- Turns a piston's stroke into the equal movement of three gripper jaws, both ways, 10 mm for 10 mm. 300 a year.
- Datum: floor of the jaw slots, z = 0, gripper axis. Slots are 22 mm wide, 120° apart, and meet in a ⌀28 bore that reaches down to z 0; a cover lies at z 26.
- The hub's underside travels from z 0.5 to 10.5.
- Below: an ⌀18 bronze bush, then the piston's ⌀18 socket, 19 mm under the hub's underside, with an M8 screw from beneath.
- Jaw hooks, inclined at 45°: head 12.6 wide x 4.94 thick, neck 6.6 wide, jaw shoulder 10.2 from the head's inner flank. That flank lies at radius 23.5 level with the hub's underside. The hooks' pulling flank ends at z 16.7.
- Pull: 3,820 N at 8 bar. Greased for life.
- Assembly: pressed down over the hooks from above.

Each jaw takes a third of the pull, 1,270 N, which presses on the 45° flank with about 1,670 N. The lips bear on some 95 mm² when closed but on only about 33 mm² at the open end, so the pressure rises from 18 to 51 MPa, sliding on grease. That calls for a hard surface: 16MnCr5, case-hardened, ground and phosphated to hold the paste.

Rod and star are one piece, so no joint lies between ramps and rod. The rod is turned from a sawn slice, then the star and its T-slots are milled. Slots of 13 x 5 mm under 5 mm lips hold the hooks and drive them both ways. Their mouths flare by 0.6 mm to catch the hooks at assembly.

The star is 21 mm wide, 0.5 mm clear of each slot wall, and 14 mm high, so it stays 1.5 mm under the cover. The M8 thread carries 3,820 / 36.6 = 104 MPa in its screw.

CAD program (build123d, mm):

```python
"""Wedge hub: z runs up from its underside, which travels 0.5 to 10.5 mm above the floor of the jaw slots.

PISTON_Z, SLOT_Z and HUB_Z are heights above the gripper's seat, 35 mm under that floor.
"""

from math import cos, hypot, radians, sin, sqrt
from build123d import *

ROOT2 = sqrt(2)
DOWN = (Align.CENTER, Align.CENTER, Align.MAX)
UP = (Align.CENTER, Align.CENTER, Align.MIN)
PITCH = {2.5: 0.45, 3: 0.5, 4: 0.7, 5: 0.8, 6: 1, 8: 1.25}
ARMS = (0, 120, 240)
CAP_T = 7
SHUT = 1.5  # stroke left when a part is gripped
CAP_SPIGOT = 2
PISTON_T = 12
ROD_D = 18
ROD_PLAY = 0.09
ROD_SINK = 4.5
ROD_THREAD = 15
PISTON_Z = CAP_T + CAP_SPIGOT + SHUT
SLOT_Z = 35
HUB_W, HUB_H, HUB_R, HUB_FILLET, HUB_LIFT = 21, 14, 31.5, 5.5, 0.5
HUB_Z = SLOT_Z + HUB_LIFT + SHUT
ROD_L = HUB_Z - (PISTON_Z + PISTON_T - ROD_SINK)
RAMP_R = 23.5  # floor of the hub's T-slots at its underside
HOOK_W = 13
HOOK_T = 5
NECK_W = 7
LIP_T = 5
LIP_START = 2
MOUTH_LEAD = 0.6


def turned(place, angle):
    """A place (along, across) on the arm at that angle, as x and y."""
    a = radians(angle)
    return (place[0] * cos(a) - place[1] * sin(a), place[0] * sin(a) + place[1] * cos(a))


def both(place):
    return [place, (place[0], -place[1])]


def thrice(places, angles=ARMS):
    return [turned(place, angle) for angle in angles for place in places]


def level(z, down=False):
    return Pos(0, 0, z) * Rot(180 * down, 0, 0)


def under(places, z):
    """Frames at these places on a face at height z that looks down."""
    return [Pos(x, y) * level(z, down=True) for x, y in places]


def core_depth(d, thread):
    return round(thread + 2 * PITCH[d], 1)


def hole(places, d, depth):
    with Locations(*places):
        Cylinder(d / 2, depth, align=DOWN, mode=Mode.SUBTRACT)


def tapped(places, d, thread):
    hole(places, d, thread)
    hole(places, d - PITCH[d], core_depth(d, thread))


def vertices_at(sketch, places):
    return [v for v in sketch.vertices() if any(hypot(v.X - x, v.Y - y) < 0.01 for x, y in places)]


def armed(half, radius=0, root=0):
    """A three-armed outline from the corners of one side of an arm, outermost first; the corner numbered root is rounded."""
    with BuildSketch() as outline:
        Polygon(*thrice([(r, -t) for r, t in half[::-1]] + [(r, t) for r, t in half if abs(t - r * sqrt(3)) > 0.01]), align=None)
        if radius:
            fillet(vertices_at(outline, thrice(both(half[root]))), radius)
    return outline.sketch


def star_of(width, r, radius=0):
    return armed([(r, width / 2), (width / 2 / sqrt(3), width / 2)], radius, 1)


def ramp_frame(angle=0):
    """In the hub: on the outer ramp of that arm, half-way up; z looks out of the ramp and x runs down it."""
    r = RAMP_R + (HOOK_T + LIP_T) * ROOT2 - HUB_H / 2
    return Rot(0, 0, angle) * Pos(r, 0, HUB_H / 2) * Rot(0, 45, 0)


MOUTH_X = (HUB_H - 2 * LIP_START) / ROOT2 - LIP_T  # the square end of each arm, in that frame


def slot_flank(width):
    """One flank of a hub's T-slot in that frame, from the top, and its lead-in."""
    return [(-2 * HUB_H, width / 2), (MOUTH_X - MOUTH_LEAD, width / 2), (MOUTH_X, width / 2 + MOUTH_LEAD)]


with BuildPart() as hub:
    extrude(star_of(HUB_W, HUB_R, HUB_FILLET), amount=HUB_H, dir=(0, 0, 1))
    for frame in map(ramp_frame, ARMS):
        with Locations(frame):
            Box(2 * HUB_H, HUB_W + 1, HUB_H, align=UP, mode=Mode.SUBTRACT)
        with Locations(frame * Pos(MOUTH_X, 0)):
            Box(HUB_H, HUB_W + 1, 2 * HUB_H, align=(Align.MIN, Align.CENTER, Align.CENTER), mode=Mode.SUBTRACT)
        for width, top, depth in ((NECK_W, 0, LIP_T), (HOOK_W, -LIP_T, HOOK_T)):
            flank = [*slot_flank(width), (HUB_H, width / 2 + MOUTH_LEAD)]
            with BuildSketch(Plane(frame * level(top))):
                Polygon(*[(x, -y) for x, y in flank], *flank[::-1], align=None)
            extrude(amount=-depth, mode=Mode.SUBTRACT)
    Cylinder((ROD_D - ROD_PLAY) / 2, ROD_L, align=DOWN)
    chamfer(hub.edges().group_by(Axis.Z)[0], 0.6)
    tapped(under([(0, 0)], -ROD_L), 8, ROD_THREAD)

result = hub.part
```
